- Closes the open end of a vacuum cleaner's brush roller and holds the pin on which that end turns.
- Datum: the end face of the roller's core, positive outward.
- Core: ABS tube, 20 mm outside. Its bore is 16 mm at the mouth and narrows inward by 0.55° a side. A rubber sleeve of 23 mm covers it.
- Pin: steel, 3 mm across and 10 mm long; its outer end must stand at +5.5 mm.
- Ball bearing 683 (3 × 7 × 3 mm) on that pin, from +2.5 to +5.5 mm, in a fixed wall whose face is also at +2.5 mm.
- Load: up to 12.5 N sideways when the roller jams. Speed: 1,300 rpm.
- Long hair winds along the roller toward its ends and must not reach the bearing.
- One per machine, 60,000 a year.

Hair is the main enemy here, so the plug carries a flange 25 mm across. It stands 1 mm above the rubber sleeve and runs 0.5 mm from the fixed wall. Hair must climb it and then pass that narrow gap to reach the bearing.

The part is moulded in ABS like the core, so one solvent cement joins both. Its skirt goes 6 mm into the bore. It is 15.94 mm across at the flange, for a close fit that centres the roller, and tapers to 15.3 mm at the tip, which leaves room for cement and clears the bore's own taper.

The pin is pressed into a 2.96 mm bore in a separate 6.5 mm boss. It is held over 6.2 mm. The 12.5 N acts at the bearing, 5.4 mm from the middle of that grip, so the pressure at the mouth is 12.5/(3 × 6.2) × (1 + 6 × 5.4/6.2) = 4.2 MPa, which ABS takes. Skirt, boss and flange are all about 2 mm thick or less, so no thick core sinks and pulls the bore out of line.

The part in build123d (millimetres):

```python
"""Idle plug. Cemented into the core's open end, under a flange that keeps hair off the bearing."""

from build123d import *

DRAFT = 1
WALL = 2
CORE_D = 20
PLANES = {"x": Plane.YZ, "y": Plane.XZ, "z": Plane.XY}


def disc(d, at=(0, 0)):
    with BuildSketch() as s:
        with Locations(at):
            Circle(d / 2)
    return s.sketch


def poly(points, r=0):
    area = sum(a[0] * b[1] - a[1] * b[0] for a, b in zip(points, [*points[1:], points[0]]))
    with BuildSketch() as s:
        Polygon(*(points if area > 0 else points[::-1]), align=None)
        if r:
            fillet(s.vertices(), r)
    return s.sketch


def prism(sketches, start, end, draft=DRAFT, along="z"):
    """Sketches extruded along an axis from start to end, narrowing by the draft as they go."""
    way = -1 if along == "y" else 1
    base, run, solids = PLANES[along].offset(way * start), PLANES[along].z_dir * way * (end - start), []
    for sketch in sketches if isinstance(sketches, list) else [sketches]:
        for face in sketch.faces():
            solid = Solid.extrude(base * face, run)
            if draft:
                flanks = [f for f in solid.faces() if abs(f.normal_at().dot(base.z_dir)) < 0.5]
                solid = solid.draft(flanks, Plane(base.origin, z_dir=run), draft)
            solids.append(solid)
    return solids


def turned(profile, at=(0, 0), span=None):
    """A profile (radius, height) revolved about an upright axis: all round, or over a span of degrees from the front."""
    face = Plane.XZ * poly(profile).face()
    if span:
        return Pos(*at) * Solid.revolve(Rot(0, 0, span[0] - 90) * face, span[1] - span[0], Axis.Z)
    return Pos(*at) * Solid.revolve(Rot(0, 0, 7) * face, 360, Axis.Z)


def pad(sketches, start, end, draft=DRAFT, along="z"):
    add(prism(sketches, start, end, draft, along))


def cut(solids):
    add(solids, mode=Mode.SUBTRACT)


r = CORE_D / 2 - WALL - 0.03
with BuildPart() as p:
    add(turned([(0, 0), (r - 2, 0), (r - 1.8, -6), (r - 0.3, -6), (r - 0.1, -3), (r, 0), (12.5, 0), (12.5, WALL), (0, WALL)]))
    pad(disc(6.5), 0, -5)
    cut(turned([(0, -5), (1.48, -5), (1.48, WALL - 0.3), (1.8, WALL), (0, WALL)]))

result = p.part
```
